A servo rotor turning at 3,800 rpm needs a place at each end where up to 4 g mm of unbalance can be corrected with putty. The part slides onto a 19.97 mm shaft with a 6 mm wide key that stands up to 12.5 mm from the axis, and fills 6 mm between the rotor's end and a stop. On one side it faces six magnets of alternating polarity, lying between radii of 16 and 19.6 mm; around it is a stator of 41 mm bore. The yearly number is 10,000.

Steel here would bridge the ends of neighbouring magnets and short part of their flux, so the ring is aluminium 6061-T6. It is round and small, so it is turned and parted from bar, then drilled, and its keyway is broached.

At 38 mm diameter it clears the stator by 1.5 mm all round. Six 4.2 mm holes on a 30 mm circle go right through its 6 mm thickness. With putty of about 2 g/cm³, one full hole holds 0.17 g at 15 mm, or 2.5 g mm. Three neighbouring holes together correct 5.0 g mm in line with the middle one. Midway between two holes only those two help, each at 30 degrees, and the most is 2 x 2.49 x cos 30° = 4.3 g mm. This sets the holes' size: 4 mm holes would give 3.9 g mm there, 0.1 g mm short of what is asked. The keyway falls midway between two holes and leaves 2.4 mm of metal to each. The putty sits in closed bores, so rotation presses it against their walls.

CAD program (CadQuery, mm):

```python
"""Balance ring. Its holes take balancing putty."""

import cadquery as cq

LEAD_IN = 0.5
KEYWAY_PLAY = 0.04
HUB_BORE = 20
POLES = 6
KEY_W = 6
KEYWAY_TO = 12.8
BALANCE_D, BALANCE_L, BALANCE_HOLE, BALANCE_CIRCLE = 38, 6, 4.2, 30

keyway = cq.Workplane("XY").box(
    KEYWAY_TO, KEY_W + KEYWAY_PLAY, BALANCE_L, centered=(False, True, False)
)

ring = (
    cq.Workplane("XY")
    .circle(BALANCE_D / 2)
    .circle(HUB_BORE / 2)
    .extrude(BALANCE_L)
    .edges("%CIRCLE")
    .chamfer(LEAD_IN)
    .cut(keyway)
    .faces(">Z")
    .workplane(origin=(0, 0, 0))
    .polarArray(BALANCE_CIRCLE / 2, 180 / POLES, 360, POLES)
    .hole(BALANCE_HOLE)
)

result = ring
```
